- Joins the two halves of a robot's ABS skirt at the waist, and keeps skirt and torso shell in line there. The torso must still lift away.
- Datum: the waist, 930 mm above the floor. The skirt ends here and the torso starts 1.5 mm higher.
- Both shells are 3 mm thick. Outside they measure 210 mm across, 84 mm ahead of the side seams and 80 mm behind, as a slightly squared oval (exponent 2.2).
- A steel frame plate fills the 4 mm below the datum. Its edge runs 7 mm inside the skirt's outer face, cut flat 94 mm to each side. It must centre the skirt.
- Seam strips inside the skirt end 12 mm below the datum; those in the torso start 18 mm above it.
- Hand pushes only, indoors. 100 a year.

Between the skirt's inner face and the frame plate's edge there are 4 mm. I give 0.15 mm to glue and 3 mm to the ring, which leaves 0.85 mm so that the skirt drops over the plate and is still centred by it.

The ring is 20 mm high. Ten millimetres are bonded in the skirt, across both seams, and ten stand up inside the torso as a loose spigot. That stays clear of the seam strips by 2 mm below and 8 mm above.

ABS bonds well to the ABS skirt. A hundred rings a year don't justify a mould, so the oval is routed from sheet with straight walls. The outline is taken at the waist itself, the skirt's narrowest level here, so the ring fits without forcing. The 0.15 mm for glue holds only at that level. Below it the skirt flares away from the straight wall, and at the ring's lower edge the gap is about 1 mm in front and behind and 0.5 mm at the sides. The glue must therefore be a gap-filling methacrylate, not a thin solvent cement.

The model, in FreeCAD:

```python
"""Waist collar."""

import math

import FreeCAD as App
import Part
from FreeCAD import Vector

WALL = 3
FIT = 0.15
DRAFT = 2
WAIST_COLLAR_H = 20
WAIST_COLLAR_T = 3
WAIST_Z = 930
SKIRT = [(-20, 263, 263, 263, 2, 0), (75, 270, 270, 270, 2, 0), (165, 269, 269, 269, 2, 0), (325, 245, 245, 245, 2, 0),
         (470, 214, 212, 212, 2, 0), (680, 160, 150, 150, 2, 0), (760, 137, 124, 123, 2.05, 0), (850, 114, 97, 94, 2.1, 0),
         (930, 105, 84, 80, 2.2, 0), (960, 105, 83, 79, 2.2, 0)]
BUST_X, BUST_SPREAD = 60, 42


def upright(rows, front):
    """One half's sections: centre (u, v), angle, half width, height over the seam, fullness, bust."""
    return tuple((0, z, 0, half, ahead if front else behind, n, bust * front) for z, half, ahead, behind, n, bust in rows)


def fair(rows):
    """A cubic spline through the rows: the section at any share of the length."""
    steps = [math.hypot(b[0] - a[0], b[1] - a[1], max(abs(b[3] - a[3]), abs(b[4] - a[4]))) for a, b in zip(rows, rows[1:])]
    run, bends = [0], [[0] * len(rows[0]) for _ in rows]
    for step in steps:
        run.append(run[-1] + step)
    for _ in range(40):
        for k, (g, h) in enumerate(zip(steps, steps[1:]), 1):
            bends[k] = [(6 * ((c - b) / h - (b - a) / g) - g * p - h * q) / (2 * (g + h))
                        for a, b, c, p, q in zip(*rows[k - 1:k + 2], bends[k - 1], bends[k + 1])]
        bends[0], bends[-1] = bends[1], bends[-2]

    def row(share):
        along = share * run[-1]
        k = min(max(sum(r <= along for r in run) - 1, 0), len(steps) - 1)
        t = (along - run[k]) / steps[k]
        return [a + (b - a) * t - steps[k] ** 2 / 6 * t * (1 - t) * ((2 - t) * p + (1 + t) * q)
                for a, b, p, q in zip(*rows[k:k + 2], *bends[k:k + 2])]
    return row


SKIRT_FRONT, SKIRT_BACK = (fair(upright(SKIRT, f)) for f in (True, False))


def spot(row, share, turn, draft):
    u, v, angle, half, high, n, bust = row(share)
    c, s = math.cos(turn), math.sin(turn)
    r = (abs(c) ** n + abs(s) ** n) ** (-1 / n)
    x = r * c * (half - math.tan(math.radians(draft)) * high * r * s)
    swell = bust * s * s * sum(math.exp(-((x - side * BUST_X) / BUST_SPREAD) ** 2) for side in (-1, 1))
    return Vector(u + x * math.cos(math.radians(angle)), v + x * math.sin(math.radians(angle)), high * r * s + swell)


def skin(row, share, turn, depth=0.0, draft=DRAFT):
    """The point at that depth under the skin."""
    at = lambda a, b: spot(row, share + a, turn + b, draft)
    normal = (at(1e-4, 0) - at(-1e-4, 0)).cross(at(0, 1e-3) - at(0, -1e-3))
    normal.normalize()
    u, v = row(share)[:2]
    outward = math.copysign(1, normal.dot(at(0, 0) - Vector(u, v, 0)))
    return at(0, 0) - normal * (outward * depth)


def solve(rising, low, high):
    for _ in range(24):
        low, high = ((low + high) / 2, high) if rising((low + high) / 2) < 0 else (low, (low + high) / 2)
    return low


def level(row, z):
    """The share of a body's length at which it is so high."""
    return solve(lambda s: row(s)[1] - z, 0, 1)


def lining(front, back, z, depth):
    """The plan of the room inside two shells, at one height."""
    halves = []
    for row, sign in ((front, -1), (back, 1)):
        share = level(row, z)
        points = [skin(row, share, math.pi * k / 24, depth) for k in range(25)]
        halves.append([Vector(p.x, sign * p.z, 0) for p in points])
    seam = halves[0][0].x
    edges = []
    for points in halves:
        curve = Part.BSplineCurve()
        curve.interpolate([Vector(seam, 0, 0), *points[1:-1], Vector(-seam, 0, 0)])
        edges.append(curve.toShape())
    return Part.Face(Part.Wire(edges))


room = lining(SKIRT_FRONT, SKIRT_BACK, WAIST_Z, WALL + FIT)
bore = lining(SKIRT_FRONT, SKIRT_BACK, WAIST_Z, WALL + FIT + WAIST_COLLAR_T)
ring = room.cut(bore).Faces[0]
upper = ring.extrude(Vector(0, 0, WAIST_COLLAR_H / 2))
lower = ring.extrude(Vector(0, 0, -WAIST_COLLAR_H / 2))
collar = upper.fuse(lower).removeSplitter()

result = collar
Part.show(result)
```
